This is an intermediate shaft in the tug's gearbox. It takes torque from a gear wheel and passes it on through teeth of its own. Measure along it from the outer face of the first bearing.

Two 6204 bearings (bore 20, width 14, inner-ring shoulder up to 28 in diameter) sit at 0 to 14 and 67 to 81 mm. The wheel that drives the shaft is at 40 to 60 mm. It has a 25 mm bore and a keyway for an 8 × 7 × 18 key, 4 mm deep in the shaft. The gear to be driven has 55 teeth, module 2, 20° pressure angle. It lies at 17 to 37 mm, on an axis 78 mm away.

The peak torque is 34 N m in either direction, at up to 1,000 rpm, in an oil bath. We need 120 a year.

A 78 mm centre distance at module 2 means 78 teeth in the pair, so this pinion has 23. Its root diameter is 41 mm. A loose pinion on a 25 mm shaft would have only 4.7 mm of steel over its keyway, so I cut the teeth on the shaft itself.

The tooth force is 34 / 0.023 = 1,480 N, or about 110 MPa at the root over 20 mm. Case-hardened 16MnCr5 carries this and resists wear. The blank is turned, keyseated and hobbed, then hardened and ground on its seats.

The teeth are 22 mm wide and overlap the mating gear by 1 mm at each end. A 32 mm collar beside them locates the wheel. The bearings stop against shoulders of 26 and 25 mm, below the limit of 28. Both ends finish 0.5 mm inside the bearings' outer faces.

CAD program (CadQuery, mm):

```python
"""Second shaft. The outer face of the first bearing is at z = 4."""

import math
import cadquery as cq

STAGE_2 = (2, 23, 55)
BACKLASH = 0.12
WHEEL_1_Z = 44
SECOND_SHAFT = (4.5, [(20.01, 18), (26, 20), (50, 42), (32, 44), (25.03, 71), (20.01, 84.5)])
KEY_1 = (25, 8, 7, 18, WHEEL_1_Z + 10.5, 4)


def sin(degrees):
    return math.sin(math.radians(degrees))


def cos(degrees):
    return math.cos(math.radians(degrees))


def polar(radius, degrees):
    return (radius * cos(degrees), radius * sin(degrees))


def stepped(start, steps, edge=0.5):
    """(radius, z) along a turned surface, with a chamfer on each outer corner."""
    radius = steps[0][0] / 2
    points = [(radius - edge, start), (radius, start + edge)]
    for (d, z), (next_d, _) in zip(steps, steps[1:]):
        radius, next_radius = d / 2, next_d / 2
        if next_radius > radius:
            points += [(radius, z), (next_radius - edge, z), (next_radius, z + edge)]
        else:
            points += [(radius, z - edge), (radius - edge, z), (next_radius, z)]
    d, z = steps[-1]
    return points + [(d / 2, z - edge), (d / 2 - edge, z)]


def keyseat(key):
    d, width, _, length, middle, depth = key
    return (
        cq.Workplane("YZ")
        .workplane(offset=d / 2 - depth)
        .center(0, middle)
        .slot2D(length, width, 90)
        .extrude(depth + 1)
    )


def gear_outline(module, teeth, z):
    """A 20 degree involute gear with a tooth on +x."""
    pitch = module * teeth / 2
    base, root, tip = pitch * cos(20), pitch - 1.25 * module, pitch + module
    step = 360 / teeth

    def involute(radius):
        angle = math.acos(min(base / radius, 1))
        return math.tan(angle) - angle

    def flank(radius, side, k):
        half = (math.pi * module / 2 - BACKLASH) / (2 * pitch) + involute(pitch) - involute(radius)
        return polar(radius, k * step + side * math.degrees(half))

    radii = [base + (tip - base) * (i / 5) ** 1.5 for i in range(6)]
    outline = cq.Workplane("XY", origin=(0, 0, z)).moveTo(*flank(root, -1, 0))
    for k in range(teeth):
        outline = (
            outline.lineTo(*flank(base, -1, k))
            .spline([flank(r, -1, k) for r in radii[1:]], includeCurrent=True)
            .threePointArc(polar(tip, k * step), flank(tip, 1, k))
            .spline([flank(r, 1, k) for r in radii[-2::-1]], includeCurrent=True)
            .lineTo(*flank(root, 1, k))
            .threePointArc(polar(root, (k + 0.5) * step), flank(root, -1, k + 1))
        )
    return outline.close()


def teeth_span(turned):
    """From where to where the largest diameter of a turned piece runs."""
    start, steps = turned
    k = steps.index(max(steps))
    return (steps[k - 1][1] if k else start, steps[k][1])


def toothed(stage, teeth, low, high):
    """A spur gear from low to high, its tips chamfered at both ends."""
    tip = stage[0] * (teeth + 2) / 2
    gear = gear_outline(stage[0], teeth, low).extrude(high - low)
    for z, inward in ((low, 1), (high, -1)):
        corner = (
            cq.Workplane("XZ")
            .polyline([(tip - 1.5, z - inward), (tip + 1, z - inward), (tip + 1, z + 1.5 * inward)])
            .close()
            .revolve(360, (0, 0), (0, 1))
        )
        gear = gear.cut(corner)
    return gear


turned = SECOND_SHAFT
stage = STAGE_2
key = KEY_1

start, steps = turned
core = [(d if (d, z) != max(steps) else stage[0] * (stage[1] - 3), z) for d, z in steps]
shaft = (
    cq.Workplane("XZ")
    .polyline([(0, start), *stepped(start, core), (0, core[-1][1])])
    .close()
    .revolve(360, (0, 0), (0, 1))
    .cut(keyseat(key))
    .union(toothed(stage, stage[1], *teeth_span(turned)))
)

result = shaft
```
